Racing quadcopters often land upside down. This piece carries the video antenna above the tail and must survive that.

Datum: the top plate's underside at the craft's centre, y aft.
- Fixing: two M2 x 12 countersunk screws through the 2 mm plate at (±7, 28.5), with 5 mm washers and lock nuts 2.8 mm high below.
- Posts, 5 mm across, stand under the plate at (±14.3, 30.8). A video unit ends at y = 22. The plate's rear edge is at y = 32.5 on the centreline.
- Antenna: a cap 13 mm across and 16 mm long on a 3 mm flexible mast. It is pushed in by hand and stays put without glue.
- The lead's plug, 6.8 mm over its corners, must pass through.
- The rear rotors sweep a radius of 65 mm about (±80.3, 80.3); their blades turn 5 to 11 mm below the datum.
- The craft flies about 30 degrees nose down; the antenna should then stand upright, clear above the plate.
- 1,000 a year.

A rigid mast would snap or tear out its screws, so the holder is moulded in TPU and its stem simply folds. The stem is 12 mm across and leans 30 degrees aft, which brings it upright in fast flight. Folded flat to one side it can reach the rotor's circle, so a craft that has landed on it needs a look before it is armed.

The bore is 7.6 mm at its narrowest and widens downward for the mould's core; the plug passes with about 0.8 mm to spare. At the top, an 18 mm head forms a cup 12.8 mm wide at its floor, which stretches over the 13 mm cap. Its rim rises to a tongue in front and behind.

The foot is a block 19.5 mm wide, about 2 mm clear of each post, with its front edge 2.5 mm behind the video unit. At 6 mm thick it leaves the M2 x 12 screws 0.9 mm past their nuts. The bolt holes are drilled after moulding.

The part in FreeCAD (millimetres):

```python
"""Antenna holder. Its stem is the z axis, and folds aside when the craft lands on it; the block at its foot is bolted up against the top plate.
The origin lies on the stem's axis, 40.7 aft of the brief's datum and 2.5 below it; Z_TOP and HOLDER_AT count heights from the floor under the craft."""

import FreeCAD as App
import Part
from FreeCAD import Vector
import math

BOTH = (-1, 1)
GRIP_T = 3
BOTTOM_T = 2
ARM_T = 6
BRACE_T = 1.5
POST_L = 30
Z_BOTTOM = GRIP_T
Z_ARM = Z_BOTTOM + BOTTOM_T
Z_PAD = Z_ARM + ARM_T
Z_DECK = Z_PAD + BRACE_T
Z_TOP = Z_DECK + POST_L
HOLDER_SCREW_X = 7
HOLDER_SCREW_Y = 28.5
HOLDER_SCREW_CLEAR = 2.4


def mirrored_x(half):
    """A whole outline from its +x half, which runs from -y to +y."""
    return half + [(-x, y, r) for x, y, r in half[::-1] if x]


HOLDER_SCREWS = [(s * HOLDER_SCREW_X, HOLDER_SCREW_Y) for s in BOTH]
HOLDER_AT, HOLDER_LEAN = (0, 40.7, Z_TOP - 2.5), 30
STEM_D, COLLAR_R = 12, 8.2
STEM_BORE = 7.6  # the antenna's plug passes through it
HEAD_D, HEAD_Z, HEAD_EAVES, HEAD_TOP = 18, 18, 30, 38
BLOCK_W, BLOCK_FRONT = 19.5, 24.5
BLOCK_T, HOLDER_DRAFT = 6, 0.6
HOLDER_FOOT = (HOLDER_AT[2] - Z_TOP + BLOCK_T) / math.cos(math.radians(HOLDER_LEAN))
CAP_D = 13
CAP_Z = 23
CUP_BORE = CAP_D - 0.2  # at its floor; the cup stretches over the cap


def tangents(arcs):
    """For each arc of an outline: where it starts, its middle, and where it ends."""
    normals = []
    for (x0, y0, r0), (x1, y1, r1) in zip(arcs, arcs[1:] + arcs[:1]):
        normals.append(math.atan2(y1 - y0, x1 - x0) - math.acos((r0 - r1) / math.hypot(x1 - x0, y1 - y0)))
    spans = []
    for (x, y, r), start, end in zip(arcs, normals[-1:] + normals, normals):
        turn = (end - start) % math.tau if r > 0 else -((start - end) % math.tau)
        spans.append([Vector(x + r * math.cos(start + f * turn), 0, y + r * math.sin(start + f * turn)) for f in (0, 0.5, 1)])
    return spans


def outline(arcs):
    spans = tangents(arcs)
    edges = []
    for span, following in zip(spans, spans[1:] + spans[:1]):
        edges.append(Part.Arc(*span).toShape())
        edges.append(Part.LineSegment(span[2], following[0]).toShape())
    return Part.Face(Part.Wire(edges))


HOLDER = App.Placement(Vector(*HOLDER_AT), App.Rotation(Vector(1, 0, 0), -HOLDER_LEAN))
UNDER_PLATE = HOLDER.inverse() * App.Placement(Vector(0, BLOCK_FRONT, Z_TOP), App.Rotation())  # the front top edge of the holder's block


def above_rim():
    """What lies above the cup's rim, which rises to a tongue in front and behind."""
    head = HEAD_D / 2
    reach = head + 2
    room = Part.makeBox(HEAD_D + 4, 2 * reach, HEAD_D, Vector(-reach, -reach, HEAD_EAVES))
    rim = outline(mirrored_x([(head - 1, HEAD_EAVES - 1.2, 1.5), (head - 0.3, HEAD_EAVES + 4.6, -3), (0, HEAD_TOP - 3.2, 3.2)]))
    rim.translate(Vector(0, -reach, 0))
    return room.cut(rim.extrude(Vector(0, 2 * reach, 0)))


def holder_bore():
    slope, low, high = math.tan(math.radians(HOLDER_DRAFT)), -2 * BLOCK_T, HEAD_TOP + 1
    bore = Part.makeCone(STEM_BORE / 2 + slope * (CAP_Z - low), STEM_BORE / 2, CAP_Z - low, Vector(0, 0, low))
    cup = Part.makeCone(CUP_BORE / 2, CUP_BORE / 2 + slope * (high - CAP_Z), high - CAP_Z, Vector(0, 0, CAP_Z))
    return bore.fuse(cup)


stem, head, half = STEM_D / 2, HEAD_D / 2, BLOCK_W / 2

# The block, between the plate and its own slanting underside
corners = [(half, 0), (-half, 0), (0.3 - half, -20), (half - 0.3, -20), (half, 0)]
block = Part.Face(Part.makePolygon([Vector(x, y, -2 * BLOCK_T) for x, y in corners])).extrude(Vector(0, 0, 2 * BLOCK_T))
below_top = Part.makeBox(40, 60, 20, Vector(-20, -30, -20))
below_top = below_top.transformed(App.Placement(Vector(0, 0, -1.4), App.Rotation(Vector(0, 0, 1), Vector(0, -0.05, 1))).toMatrix())
slab = Part.makeBox(40, 40, BLOCK_T, Vector(-20, 0, -BLOCK_T)).transformed(UNDER_PLATE.toMatrix())
block = block.common(below_top).common(slab)

# The stem, with its collar and head
neck_r = ((head - stem) ** 2 + 4 ** 2) / (2 * (head - stem))
neck_turn = math.asin(4 / neck_r) / 2
neck_mid = Vector(head - neck_r + neck_r * math.cos(neck_turn), 0, HEAD_Z + 4 - neck_r * math.sin(neck_turn))
chord = math.hypot(COLLAR_R - stem, 5)
bulge = 7 - math.sqrt(7 ** 2 - (chord / 2) ** 2)
collar_mid = Vector((COLLAR_R + stem) / 2 + bulge * 5 / chord, 0, 1.5 + bulge * (COLLAR_R - stem) / chord)
edges = [
    Part.LineSegment(Vector(stem, 0, 4), Vector(stem, 0, HEAD_Z)).toShape(),
    Part.Arc(Vector(stem, 0, HEAD_Z), neck_mid, Vector(head, 0, HEAD_Z + 4)).toShape(),
]
corners = [(head, HEAD_Z + 4), (head, HEAD_TOP + 1), (0, HEAD_TOP + 1), (0, -HOLDER_FOOT), (COLLAR_R, -HOLDER_FOOT), (COLLAR_R, -1)]
edges += Part.makePolygon([Vector(x, 0, z) for x, z in corners]).Edges
edges.append(Part.Arc(Vector(COLLAR_R, 0, -1), collar_mid, Vector(stem, 0, 4)).toShape())
post = Part.Face(Part.Wire(edges)).revolve(Vector(0, 0, 0), Vector(0, 0, 1), 360)

holder = block.fuse(post).removeSplitter()
holder = holder.cut(above_rim())
holder = holder.cut(holder_bore())
for x, y in HOLDER_SCREWS:
    hole = Part.makeCylinder(HOLDER_SCREW_CLEAR / 2, BLOCK_T, Vector(x, y - BLOCK_FRONT, -BLOCK_T))
    holder = holder.cut(hole.transformed(UNDER_PLATE.toMatrix()))

result = holder.removeSplitter()
Part.show(result)
```
